- Stands at each end of a battery tower's base, guides the first module down and takes its locking screw. At the right end it also carries the connector socket; one shape serves both ends.
- x counts from the tower's middle, y from mid-depth, z from the deck's top.
- Deck: 1.5 mm steel, ending at x 284.5.
- Module: a notch 132 mm wide in its end cover; the cover's screw seat at x 289; a sealing plate at x 280.5. An M5 screw comes from outside at y 0, z 37.5.
- Socket: a 36 x 96 mm collar centred at x 228. Its flange bears at z -3.5, with four 3.9 mm screws at x 228 ± 17, y ±58. An M6 earth stud sits at x 261.5, y -15.
- Loads: a 38 kg module set down on one tip, 373 N; half of a 250 N forward pull.
- Sheltered outdoor use; 100,000 a year.

One bent strip does both jobs: a foot under the deck holds the socket, and an upright guides the module. It is stamped from 2 mm galvanised steel and welded to the base. Two millimetres under a 1.5 mm deck put the socket's flange at z -3.5, where it has to bear.

- **Upright:** 130 mm wide, 1 mm clear of the notch at each side. Its outer face at x 288 is 1 mm short of the cover's screw seat.
- **Tip:** above z 50 it leans inward 20° for 10 mm. Its outer edge starts 3.5 mm further in, so a module lowered slightly off line still finds its way.
- **Landing load:** 373 N x 3.4 mm on 123 x 2²/6 = 82 mm³ gives about 15 MPa at the screw hole. The foot bends far more. A laser seam round the socket's window and screws holds it to the deck, so from about x 251 outward it hangs free: 373 N x 33 mm on 130 x 2²/6 = 87 mm³ gives about 140 MPa, where soft galvanised steel may begin to yield. Before the base is made, it needs a second laser seam across the foot at x 280, which cuts the lever to 4 mm and the foot's stress to about 17 MPa.
- **Screw hole:** 7 mm, to centre an M5 weld nut on the inner face, where 5.5 mm are free.
- **Socket window:** 36.5 x 96.5 mm, 0.25 mm round the collar, so it places the socket. At the left end the window stays unused.

CAD program (CadQuery, mm):

```python
"""Base lug, as it stands at the right end. It guides and locks the first module,
as the handles on each module do for the next one up; its foot carries the socket."""

from math import cos, radians, sin, tan
import cadquery as cq

CLEAR = {3: 3.4, 4: 4.5, 5: 5.5, 6: 6.6, 8: 9, 10: 11}  # clearance holes
WELD_NUT_HOLE = {5: 7, 10: 12.5}  # centres a weld nut, DIN 929
SHELL_L = 554
SPONGE_SET = 2
PLATE_T = 1.5
PLATE_OUT = SPONGE_SET + PLATE_T
HANDLE_W = 130
HANDLE_T = 7.5
JOINT_Z = 37.5
LINK_X = 228  # middle of the socket
FLANGE_SCREW = (17, 58)
COLLAR = (36, 96, 6)
COLLAR_PLAY = 0.5
PLINTH_T = 1.5
LUG_T = 2
LUG_X = LINK_X - 32
BASE_STUD = (LINK_X + 33.5, -15)
LUG_H, LUG_LEAD, LUG_LEAN, LUG_R = 50, 10, 20, 5  # its tip leans inward and leads the first module in
STUD_D = 6

outer, low = SHELL_L / 2 + PLATE_OUT + HANDLE_T, -PLINTH_T - LUG_T
x, lean = outer - LUG_T / 2, (-sin(radians(LUG_LEAN)), cos(radians(LUG_LEAN)))
tip = (x + LUG_LEAD * lean[0], LUG_H + LUG_LEAD * lean[1])
half = LUG_T / 2
mitre = half * tan(radians(LUG_LEAN / 2))

# The corners of the bends in the XZ section, each with its radius
bends = [
    (outer, low, 2 * LUG_T),
    (outer, LUG_H + mitre, 2 * LUG_T),
    (outer - LUG_T, LUG_H - mitre, LUG_T),
    (outer - LUG_T, -PLINTH_T, LUG_T),
]
section = [
    (LUG_X, low),
    bends[0][:2],
    bends[1][:2],
    (tip[0] + half * lean[1], tip[1] - half * lean[0]),
    (tip[0] - half * lean[1], tip[1] + half * lean[0]),
    bends[2][:2],
    bends[3][:2],
    (LUG_X, -PLINTH_T),
]

lug = cq.Workplane("XZ").polyline(section).close().extrude(HANDLE_W / 2, both=True)
for bx, bz, r in bends:
    lug = lug.edges(cq.selectors.NearestToPointSelector((bx, 0, bz))).fillet(r)
lug = lug.faces(">Z").edges("<Y or >Y").fillet(LUG_R)

weld_nut = (
    cq.Workplane("YZ", origin=(outer - LUG_T, 0, JOINT_Z))
    .circle(WELD_NUT_HOLE[5] / 2)
    .extrude(LUG_T)
)
collar = (
    cq.Workplane("XY", origin=(LINK_X, 0, low))
    .rect(COLLAR[0] + COLLAR_PLAY, COLLAR[1] + COLLAR_PLAY)
    .extrude(LUG_T)
    .edges("|Z")
    .fillet(COLLAR[2] + COLLAR_PLAY / 2)
)
flange_screws = (
    cq.Workplane("XY", origin=(LINK_X, 0, low))
    .rect(2 * FLANGE_SCREW[0], 2 * FLANGE_SCREW[1], forConstruction=True)
    .vertices()
    .circle(CLEAR[4] / 2)
    .extrude(LUG_T)
)
stud = cq.Workplane("XY", origin=(*BASE_STUD, low)).circle(STUD_D / 2).extrude(LUG_T)

result = lug.cut(weld_nut).cut(collar).cut(flange_screws).cut(stud)
```
